This cover closes the belt side of a robot's upper arm against shell dust. 400 a year.

Datum: the shoulder axis, x forward, y up the arm, heights outward from the cover's seat. The seat's outline is made of arcs joined by tangents (x, y, radius; minus means hollow): (0, 0, 56), (141, 125, −130), (161, 195, −150), (0, 315, 48), (87, 200, 170), (157, 105, 240). The casting's rim is 4.5 mm wide and lies 1 mm below the seat, with a foam gasket between. It has M4 threads at (26, 272), (−50, 301), (5, 144), (−77, 144), (29, 49) and (−57, 8).

Underneath, pulleys 43 mm across at (0, 0) and (0, 315) reach 15 mm high, and their screw heads 17 mm. Belts run from them to (−36, 109) and (−36, 174.5), up to 14 mm high.

Outside, a conduit clip is held by two M3 screws 18 mm apart, centred on (−16, 283), their line turned 28° clockwise. The conduit slides in it, so the pull is light.

The screw heads reach 17 mm, so a crown 22 mm high with a 3 mm wall leaves 2 mm over them. The skin rises from the outline on a quarter ellipse, which clears the pulleys and suits a moulding.

I mould it in coloured ABS, which needs no paint. At 400 a year a simple mould is enough, and skin, wells and bosses taper so that the cover leaves it.

The six M4 screws sit in wells 12 mm wide, on a floor 4 mm thick. ABS creeps under a tight screw, so each floor has a 6 mm hole for a steel sleeve that carries the force to the casting.

The clip gets a flat pad, 2 mm proud of the crown and turned with the clip. Its two 4 mm holes take melted-in M3 inserts. They end in blind bosses, so no dust gets past the gasket through them. The bosses stop 17 mm above the seat, at least 3 mm clear of the belts.

The model, in build123d:

```python
"""Right arm cover."""

import math
from functools import cache
from build123d import *

UPPER_ARM = 315
POSE_J2 = -28
DRAFT = math.tan(math.radians(1.2))
LIMITER_D = {3: 4.5, 4: 6}  # the steel sleeves that take a cover screw's force
ARM_SIDE = [(0, 0, 56), (141, 125, -130), (161, 195, -150), (0, UPPER_ARM, 48), (87, 200, 170), (157, 105, 240)]  # a negative radius is hollow
ARM_COVER_HIGH, ARM_COVER_ROUND, ARM_COVER_WALL = 22, 36, 3
ARM_SCREWS = [(26, 272), (-50, 301), (5, 144), (-77, 144), (29, 49), (-57, 8)]
COVER_WALL = 2.5
PAD_PITCH = 18
PAD_HIGH = 2


def top(z, x=0, y=0): return Plane((x, y, z), (1, 0, 0), (0, 0, 1))


def spot(plane, u=0, v=0, w=0, turn=0):
    """The plane moved along its own axes, and turned about its normal."""
    return Plane(plane.location * Pos(u, v, w) * Rot(0, 0, turn))


ARM_PAD = spot(top(ARM_COVER_HIGH + PAD_HIGH, -16, 283), turn=POSE_J2)


def pair(plane, pitch):
    return [spot(plane, pitch / 2), spot(plane, -pitch / 2)]


COVER_SEAT = 4  # thickness of a cover under its screw heads


def outline(arcs, inset=0):
    """The face inside arcs (x, y, radius), taken anticlockwise and joined by their tangents."""
    arcs = [(Vector(x, y), r - inset) for x, y, r in arcs]
    lines = []
    for (a, ra), (b, rb) in zip(arcs, arcs[1:] + arcs[:1]):
        turn = math.atan2((b - a).Y, (b - a).X) - math.acos((ra - rb) / (b - a).length)
        out = Vector(math.cos(turn), math.sin(turn))
        lines.append((a + out * ra, b + out * rb))
    edges = []
    for (start, end), (following, _) in zip(lines, lines[1:] + lines[:1]):
        edges += [Edge.make_line(start, end), Edge.make_tangent_arc(end, (end - start).normalized(), following)]
    return Face(Wire(edges))


def polygon(points):
    return Face(Wire.make_polygon(points))


def tapered(plane, arcs, high, inset=0, slope=2 * DRAFT, mode=Mode.ADD):
    """An outline that narrows as it rises from the plane."""
    loft([plane * outline(arcs, inset), plane.offset(high) * outline(arcs, inset + abs(high) * slope)], ruled=True, mode=mode)


def turned(profile, plane=Plane.XY, mode=Mode.ADD):
    """A profile of (radius, height) revolved about the plane's normal."""
    revolve(plane * (Plane.XZ * polygon(profile)), Axis(plane.origin, plane.z_dir), mode=mode)


def boss(plane, d, high, slope=2 * DRAFT, mode=Mode.ADD):
    turned([(0, 0), (d / 2, 0), (d / 2 - abs(high) * slope, high), (0, high)], plane, mode)


def dome(arcs, high, round_over, wall=0, mode=Mode.ADD):
    """A cover's crown: it rises from the outline on a quarter ellipse."""
    turns = [math.radians(a) for a in range(0, 85, 14)]
    rows = [(wall + (round_over - wall) * (1 - math.cos(t)), (high - wall) * math.sin(t) / math.sin(turns[-1])) for t in turns]
    loft([Plane.XY.offset(z) * outline(arcs, inset + z * 2 * DRAFT) for inset, z in rows], mode=mode)


def drilled(spots, d, low, high):
    add([Solid.make_cylinder(d / 2, high - low, s.offset(low)) for s in spots], mode=Mode.SUBTRACT)


def screw_wells(points, d, high):
    for x, y in points:
        boss(top(COVER_SEAT, x, y), d, high, -2 * DRAFT, Mode.SUBTRACT)


def pad(plane, arcs):
    tapered(plane, arcs, -PAD_HIGH - 2, slope=-4 * DRAFT)


def insert_holes(spots):
    for s in spots:
        boss(s, INSERT_D, -INSERT_L - 1.5, DRAFT / 2, Mode.SUBTRACT)


def cover_room(arcs, high, round_over, wall, screws, well_d, inserts, recess=None):
    with BuildPart() as room:
        dome(arcs, high, round_over, wall)
        for x, y in screws:
            boss(top(-1, x, y), well_d + 2 * COVER_WALL - 1, high + 2, -2 * DRAFT, Mode.SUBTRACT)
        for s in inserts:  # blind bosses, so that no hole passes the gasket by
            boss(s, 2 * INSERT_D, -INSERT_L - 3, mode=Mode.SUBTRACT)
        if recess:
            tapered(top(high - wall - 1), recess, PAD_HIGH + 1)
    return room.part


CLIP_PAD = [(PAD_PITCH / 2, 0, 5.5), (-PAD_PITCH / 2, 0, 5.5)]
INSERT_D, INSERT_L = 4, 4


@cache
def arm_cover_forms(with_pad):
    """The cover as a solid lump, and the room that is taken out of it."""
    with BuildPart() as lump:
        dome(ARM_SIDE, ARM_COVER_HIGH, ARM_COVER_ROUND)
        screw_wells(ARM_SCREWS, 12, ARM_COVER_HIGH)
        drilled([top(0, *p) for p in ARM_SCREWS], LIMITER_D[4], 0, COVER_SEAT)
        if with_pad:
            pad(ARM_PAD, CLIP_PAD)
            insert_holes(pair(ARM_PAD, PAD_PITCH))
    return lump.part, cover_room(ARM_SIDE, ARM_COVER_HIGH, ARM_COVER_ROUND, ARM_COVER_WALL, ARM_SCREWS, 12, pair(ARM_PAD, PAD_PITCH) * with_pad)


forms = arm_cover_forms(True)
mirrored = False

with BuildPart() as cover:
    add(forms[0])
    add(forms[1], mode=Mode.SUBTRACT)
    if mirrored:
        mirror(about=Plane.XZ, mode=Mode.REPLACE)

result = cover.part
```
